One end of a sealed vacuum capacitor needs a closing part that is also its terminal, taking 60 A at 13.56 MHz from a strap clamp, 12.7 mm wide and closing on 50.8 mm, to a copper stem inside. Measured from the outer end face, the stem's 28 mm end sits at 1 mm with a 5.98 mm plug reaching back to the face, its largest can (73.2 mm across) starts at 21.05 mm, an opposing 75 mm can at 10 kV peak comes as near as 27 mm, and a borosilicate glass bead starts at 39 mm and must hold 3 mm of a round edge 85.5 mm across. We need 1,000 a year, tight against 1 bar from outside, able to take a 400 °C bake and 500 K of cooling after sealing, with a mean field of no more than 20 kV/mm across any gap in the vacuum.

The glass seal decides the material and the mouth. Copper shrinks about 13.2e-6 per K more than this glass, so the edge wants to come in 42.75 × 13.2e-6 × 500 = 0.28 mm further. Soft oxygen-free copper, 0.1 mm thick at the bead's face and 0.04 mm at the tip, yields instead of cracking the glass. Air pressure puts 0.1013 × 42 / (2 × 0.1) = 21 MPa along that thin section. The wall reaches its full 1.2 mm 19 mm from the tip.

The cup is spun from sheet, so it opens toward the mouth and its corners have 2.4 mm inside radii. Both faces of the edge are then turned. The terminal is 19 mm long, 13 mm of it straight for the strap; its shoulder passes 0.85 mm under the cans. The opposing can stays 1.4 mm from the wall, about 7 kV/mm.

A 29 mm spot face gives the stem a square seat, and a 6 mm hole centres its plug. The outside is silver plated last.

The part in CadQuery (millimetres):

```python
"""Fixed cup."""

import cadquery as cq

GLASS_AT = 44
BEAD_L = 5
SEAL_D, SEAL_L = 85.5, 3  # the copper's edge inside the bead
CUP_WALL = 1.2
CUP_R = 2 * CUP_WALL  # inside corners
CUP_D, FLARE_L, FLARE_R = 79.4, 12, 30  # the body's outside, the flare's length and the radius at its foot
TERMINAL_D, TERMINAL_L = 50.8, 19  # takes a 2 inch strap clamp, half an inch wide
EDGE_TIP, EDGE_ROOT, FLARE_WALL, TAPER_L = 0.04, 0.1, 0.5, 19  # copper left at the tip, the bead's face and the flare's foot
ROOT_D = SEAL_D - (SEAL_D - CUP_D) * SEAL_L / FLARE_L
FIXED_CUP_L = GLASS_AT - BEAD_L + SEAL_L
PLUG_D, PLUG_L, SPOT_FACE_D = 6, 1, 29


def section(corners):
    """A half section from corners (r, z), or (r, z, radius) where they are rounded."""
    points = [c[:2] for c in corners]
    half = cq.Sketch().polygon([*points, points[0]])
    for r, z, radius in (c for c in corners if len(c) == 3):
        half = half.reset().vertices(cq.selectors.NearestToPointSelector((r, z, 0))).fillet(radius)
    return half.reset()


def flare(length):
    """The outside of a cup's mouth, which opens out to the glass."""
    return [(SEAL_D / 2, length), (CUP_D / 2, length - FLARE_L, FLARE_R)]


def feather(length):
    """The inside of a cup's mouth: the wall thins at 5.7 degrees to the flare's foot, then at 2.4 degrees to the bead, so that it yields to the glass."""
    return [(SEAL_D / 2 - EDGE_TIP, length), (ROOT_D / 2 - EDGE_ROOT, length - SEAL_L),
            (CUP_D / 2 - FLARE_WALL, length - FLARE_L, FLARE_R), (CUP_D / 2 - CUP_WALL, length - TAPER_L)]


# the inside, from the centre hole to the mouth
FIXED_CUP = [(PLUG_D / 2, CUP_WALL), (TERMINAL_D / 2 - CUP_WALL, CUP_WALL, CUP_R),
             (TERMINAL_D / 2 - CUP_WALL, TERMINAL_L + CUP_WALL, CUP_R + CUP_WALL), (CUP_D / 2 - CUP_WALL, TERMINAL_L + CUP_WALL, CUP_R)]
# the outside, from the mouth back to the centre hole
FIXED_CUP_OUTSIDE = [(CUP_D / 2, TERMINAL_L, CUP_R + CUP_WALL), (TERMINAL_D / 2, TERMINAL_L, CUP_R),
                     (TERMINAL_D / 2, 0, CUP_R + CUP_WALL), (PLUG_D / 2, 0)]

profile = section(FIXED_CUP + feather(FIXED_CUP_L)[::-1] + flare(FIXED_CUP_L) + FIXED_CUP_OUTSIDE)
spun = cq.Workplane("XZ").placeSketch(profile).revolve(360, (0, 0, 0), (0, 1, 0))

# a square seat for the stem
seat = cq.Workplane("XY").workplane(offset=PLUG_L).circle(SPOT_FACE_D / 2).extrude(CUP_WALL)

result = spun.cut(seat)
```
